Please design the right half of the soft padding round an animatronic neck; the left half meets it on the middle plane. Distances run forward from the neck's vertical turning axis, heights from the floor.

Three steel hoops carry the padding: at 335 mm (168 mm wide, 1,377 to 1,668 high), at 258 (194 wide, 1,336 to 1,612) and at 130 (248 wide, 1,190 to 1,502).

The visible hide is two stretchy rubber sleeves, 2.5 mm thick, that lie over the padding. They meet at 230 mm, and each is glued down for 20 mm there. Elsewhere they must slide free. The hide's outside is 230 mm wide and 1,362 to 1,725 high at 375 mm, 274 wide and 1,268 to 1,622 high at 225, and 330 wide and 1,112 to 1,526 high at 110.

The neck turns 20° each way against trunk padding that ends at 10 mm. The head nods 12° each way about a cross axis at 459 mm, 1,546 high; its padding ends at 435 mm. We need 40 a year.

The padding has to hold the sleeves' shape, stay soft and never touch its neighbours. I mould it in self-skinning foam, as a half shell that opens on the middle plane, so outside and hollow both come straight out of the mould. It is smooth, because the sleeves cover all of it.

Where the sleeves are glued, the foam lies 2.5 mm under the hide, so they finish flush. Beyond those 20 mm it falls away at 3°, to about 9 mm at the ends, so the rubber hangs clear of it at rest. The stretched side is drawn taut over the foam's end and rubs there, from about halfway through a turn and almost from the start of a downward nod. Dust the foam with talc, but not the glued bands, before the sleeves go on, so that they still slide. Their edges pick up talc on the way: turn them back, and wipe them and the bands clean before gluing.

The length follows from the motion. I end the foam at 90 mm: with the neck turned 20°, its inner corner comes back to about 29 mm, still clear of the trunk at 10. In front I stop at 380 mm. The head's edge lies up to some 197 mm from its axis and moves 41 mm, and the gap is 55.

Inside, the hollow follows the outlines of the hoops, which leaves about 31 mm of foam beside the middle one.

CAD program (CadQuery, mm):

```python
"""Neck skin right. x runs back, and the neck's turning axis stands at x = -600: a place d forward of it is at x = -600 - d. y runs to the right, z up from the floor."""

import math
import cadquery as cq


def tan(degrees):
    return math.tan(math.radians(degrees))


NECK_HOOPS = [(-935, 1377, 1668, 168), (-858, 1336, 1612, 194), (-730, 1190, 1502, 248)]
NECK_ROOM = [(-990, 1391, 1696, 170), *NECK_HOOPS, (-590, 1045, 1431, 312)]
FULLNESS = 2.2  # of a section: 2 is an ellipse
SPINE_ROWS = [(-1060, 1375, 1751, 111, 1560, 2.3), (-1020, 1376, 1741, 111, 1562, 2.2), (-975, 1362, 1725, 115, 1543, 2.2),
              (-905, 1325, 1688, 122, 1505, 2.2), (-825, 1268, 1622, 137, 1445, 2.2), (-765, 1195, 1566, 151, 1385, 2.2),
              (-710, 1112, 1526, 165, 1325, 2.2), (-650, 1045, 1493, 181, 1270, 2.2), (-600, 1005, 1475, 194, 1240, 2.2)]
FURROW = (45, -6, [(-1000, 1485), (-860, 1385), (-748, 1255), (-660, 1160)])  # furrow beside the windpipe
SLEEVES = {"Nape sleeve": (-1060, -1035, -980, -830), "Neck sleeve": (-830, -690, -610, -550)}
SLEEVE_T, HEM, COLLAR_TAPER = 2.5, 20, 3  # beyond a hem the foam falls away from the sleeve by that many degrees


def running(lengths):
    """The running total of some lengths, from 0."""
    totals = [0]
    for length in lengths:
        totals.append(totals[-1] + length)
    return totals


def passed(stations, s):
    """How many of the stations lie at or before s."""
    return sum(1 for station in stations if station <= s)


def fair(stations, rows):
    """The row at any station, on curves through the given rows that never overshoot them."""
    steps = [b - a for a, b in zip(stations, stations[1:])]
    rates = [[(v - u) / h for u, v in zip(a, b)] for a, b, h in zip(rows, rows[1:], steps)]
    slopes = [rates[0], *([2 * p * q / (p + q) if p * q > 0 else 0 for p, q in zip(a, b)] for a, b in zip(rates, rates[1:])), rates[-1]]

    def row(s):
        k = min(max(passed(stations, s) - 1, 0), len(steps) - 1)
        h = steps[k]
        t = min(max((s - stations[k]) / h, 0), 1)
        return [(1 + 2 * t) * (1 - t) ** 2 * a + t * (1 - t) ** 2 * h * p + t * t * (3 - 2 * t) * b + t * t * (t - 1) * h * q
                for a, b, p, q in zip(rows[k], rows[k + 1], slopes[k], slopes[k + 1])]
    return row


def row_at(rows, x):
    """The row at a value of x."""
    stations = running(math.dist(a[:2], b[:2]) + abs(a[3] - b[3]) / 2 for a, b in zip(rows, rows[1:]))
    row = fair(stations, rows)
    low, high = 0, stations[-1]
    for _ in range(50):
        s = (low + high) / 2
        low, high = (s, high) if row(s)[0] < x else (low, s)
    return row(s)


def half_oval(above, below, half, full_above, full_below, count):
    """Evenly spaced points on half a section, each with its outward direction: up, out, and the two parts of that direction."""
    fine = []
    for k in range(241):
        c, s = math.cos(k * math.pi / 240), abs(math.sin(k * math.pi / 240))
        size, n = (above, full_above) if c > 0 else (below, full_below)
        r = (abs(c) ** n + s ** n) ** (-1 / n)
        fine.append((size * c * r, half * s * r, math.copysign(abs(c * r) ** (n - 1), c) / size, (s * r) ** (n - 1) / half))
    run = running(math.dist(a[:2], b[:2]) for a, b in zip(fine, fine[1:]))
    points = []
    for k in range(count + 1):
        i = min(passed(run, run[-1] * k / count), 240) - 1
        t = (run[-1] * k / count - run[i]) / (run[i + 1] - run[i])
        up, out, a, b = (u + (v - u) * t for u, v in zip(fine[i], fine[i + 1]))
        points.append((up, out, a / math.hypot(a, b), b / math.hypot(a, b)))
    return points


def smoothed(line):
    """A line with its corners rounded off, as stretches, each with the share of the full height at its two ends."""
    for _ in range(3):
        line = [line[0], *((a[0] + (b[0] - a[0]) * t, a[1] + (b[1] - a[1]) * t) for a, b in zip(line, line[1:]) for t in (0.25, 0.75)), line[-1]]
    run = running(math.dist(a, b) for a, b in zip(line, line[1:]))
    share = [1 - 0.75 * abs(2 * s / run[-1] - 1) ** 3 for s in run]
    return list(zip(line, line[1:], share, share[1:]))


def raised(width, height, stretches, x, z):
    """How far a ridge or furrow lifts the skin at a place in the side view."""
    most = 0
    for (ax, az), (bx, bz), first, last in stretches:
        t = min(max(((x - ax) * (bx - ax) + (z - az) * (bz - az)) / ((bx - ax) ** 2 + (bz - az) ** 2), 0), 1)
        most = max(most, (first + (last - first) * t) * (1 - ((x - ax - t * (bx - ax)) ** 2 + (z - az - t * (bz - az)) ** 2) / width ** 2) ** 3)
    return height * most


def body_section(x, inset, count=24):
    """Half a section of the neck, from the top line round to the underside."""
    x, low, top, half, mid, full = row_at(SPINE_ROWS, x)
    width, height, line = FURROW
    stretches = smoothed(line)
    points = []
    for up, out, nz, ny in half_oval(top - mid - inset, mid - low - inset, half - inset, full, FULLNESS, count):
        w = min(1, 2.2 * out / half)
        lift = raised(width, height, stretches, x, mid + up) * w ** 2 * (3 - 2 * w)
        points.append((x, out + ny * lift, mid + up + nz * lift))
    return points


def room(stations):
    """The hollow that the hoops leave in the foam."""
    slots = [cq.Workplane("YZ", origin=(x, 0, (low + top) / 2)).slot2D(top - low, width, 90).val() for x, low, top, width in stations]
    return cq.Workplane(obj=cq.Solid.makeLoft(slots, True))


def all_round(sections):
    """One solid through the half sections, mirrored to both sides."""
    wires = []
    for a in sections:
        b = [(x, -y, z) for x, y, z in a]
        ring = b[-5:0:-1] + a + b[-2:-5:-1]
        edge = cq.Edge.makeSpline([cq.Vector(*p) for p in ring], periodic=True, parameters=list(range(len(ring) + 1)))
        wires.append(cq.Wire.assembleEdges([edge]))
    return cq.Workplane(obj=cq.Solid.makeLoft(wires))


def collar(start, end, seam):
    """The foam that lies under a sleeve, whose hem is glued on beside the seam."""
    count = max(round(abs(end - start) / 20), 3)
    stations = [start + (end - start) * k / count for k in range(count + 1)]
    return all_round([body_section(x, SLEEVE_T + max(abs(x - seam) - HEM, 0) * tan(COLLAR_TAPER)) for x in stations])


# The neck's foam lies wholly under its two sleeves.
seam, end = SLEEVES["Neck sleeve"][:2]
outside = collar(SLEEVES["Nape sleeve"][2], end, seam)
right_side = cq.Workplane("XY", origin=(-835, 0, 1400)).box(600, 400, 1200, centered=(True, False, True))

result = outside.intersect(right_side).cut(room(NECK_ROOM))
```
